We need the backbone of a screw-driven linear module. Measure from its motor end, centreline and underside.

- Plates close both ends, 476 mm apart, 58 mm wide at the motor and 40 mm at the far end, each on two M5 at ±10 mm, 8 mm up.
- A ground rail 24 mm wide sits 14 mm up, from 55 to 475 mm, on M4 screws from 85 to 445 mm every 40 mm.
- A bearing bracket's foot, also 24 mm wide, sits at the same level on M4 at 30 and 39.5 mm.
- Underneath, M4 square nuts (7 x 2.2) must hold anywhere along ±15 mm. In the sides, M3 hexagon nuts (5.5 x 2.4) do so 10.5 mm up.
- The guide block overhangs the rail, down to 17.4 mm.

Worst load: 460 N square to the rail, midway between supports 412 mm apart. Indoors, dry. 900 a year; the section is also cut to 464 and 230 mm, 300 of each.

Nuts that hold anywhere mean slots along the whole length, and the three lengths add up to 637 m a year. That is work for an extrusion die: 6063-T6, 40 x 15 mm, sawn and anodised.

- The rail copies its seat, so the bed is milled: 24.1 mm wide, 1 mm deep. It locates rail and bracket alike.
- A 10 x 6 mm channel underneath saves metal and still leaves 8 mm of M4 thread below the bed.
- Two round ports are extruded at 4.2 mm, tapping size for M5, and tapped 14 mm deep at each end.
- Bottom slots are 7.4 mm wide behind 1.6 mm lips, so a square nut can't turn. Side slots are 5.8 mm wide behind 1.2 mm lips.

460 N at mid-span gives 460 x 412 / 4 = 47 N m. At a rail screw the section modulus is about 765 mm³, so the stress is 62 MPa, without counting the rail's help.

CAD program (build123d, mm):

```python
"""Long profile."""

from build123d import *

UPRIGHT = (Align.CENTER, Align.MIN)
WIDTH, HEIGHT = 40, 15
LONG = 476
GUIDE = 464
BED, BED_W = 14, 24.1  # milled seat of the rail
CHANNEL_W, CHANNEL_H = 10, 6  # hollow in the underside
PORTS, PORT_D, PORT_DEPTH = [(-10, 8), (10, 8)], 4.2, 14  # screw ports, tapped M5 at both ends
SLOTS, SLOT_LIP = (-15, 15), 1.6  # bottom slots for DIN 562 M4 square nuts
SIDE_SLOT = 10.5
SIDE_LIP = 1.2
RAIL_PITCH = 40
RAIL_FIRST, GUIDE_FIRST = 30, 24  # from a rail's end to its first hole
BRACKET_X = 55
BRACKET_SCREWS = [(-25, 0), (-15.5, 0)]


def rail_holes(length, first):
    return [(x, 0) for x in range(first, length - 10, RAIL_PITCH)]


def bed_holes(length):
    """The M4 holes in a profile's bed; the guide beam has no bearing bracket."""
    if length == GUIDE:
        return rail_holes(length, GUIDE_FIRST)
    return [(BRACKET_X + x, y) for x, y in BRACKET_SCREWS + rail_holes(length - BRACKET_X, RAIL_FIRST)]


def profile_section(stock=0):
    """The extruded section, with stock left in the rail's bed."""
    with BuildSketch() as section:
        RectangleRounded(WIDTH, HEIGHT, 1, align=UPRIGHT)
        Rectangle(CHANNEL_W, CHANNEL_H, align=UPRIGHT, mode=Mode.SUBTRACT)
        with Locations(*[(y, SLOT_LIP) for y in SLOTS]):
            Rectangle(4.4, 2 * SLOT_LIP, mode=Mode.SUBTRACT)
            RectangleRounded(7.4, 3.2, 0.4, align=UPRIGHT, mode=Mode.SUBTRACT)
        with Locations(*[Location((s * (WIDTH / 2 - SIDE_LIP), SIDE_SLOT), s * 90) for s in (-1, 1)]):
            Rectangle(3.2, 2 * SIDE_LIP, mode=Mode.SUBTRACT)
            RectangleRounded(5.8, 3.4, 0.4, align=UPRIGHT, mode=Mode.SUBTRACT)
        with Locations((0, BED + stock)):
            Rectangle(BED_W - 2 * stock, HEIGHT, align=UPRIGHT, mode=Mode.SUBTRACT)
        with Locations(*PORTS):
            Circle(PORT_D / 2, mode=Mode.SUBTRACT)
    return section.face()


length = LONG

with BuildPart() as profile:
    extrude(Plane.YZ * profile_section(), amount=length, dir=(1, 0, 0))
    with Locations(Plane.YZ, Plane.YZ.offset(length)), Locations(*PORTS):
        Cylinder(5 / 2, 2 * PORT_DEPTH, mode=Mode.SUBTRACT)
    with Locations(*bed_holes(length)):  # tapped M4
        Hole(4 / 2)

result = profile.part
```
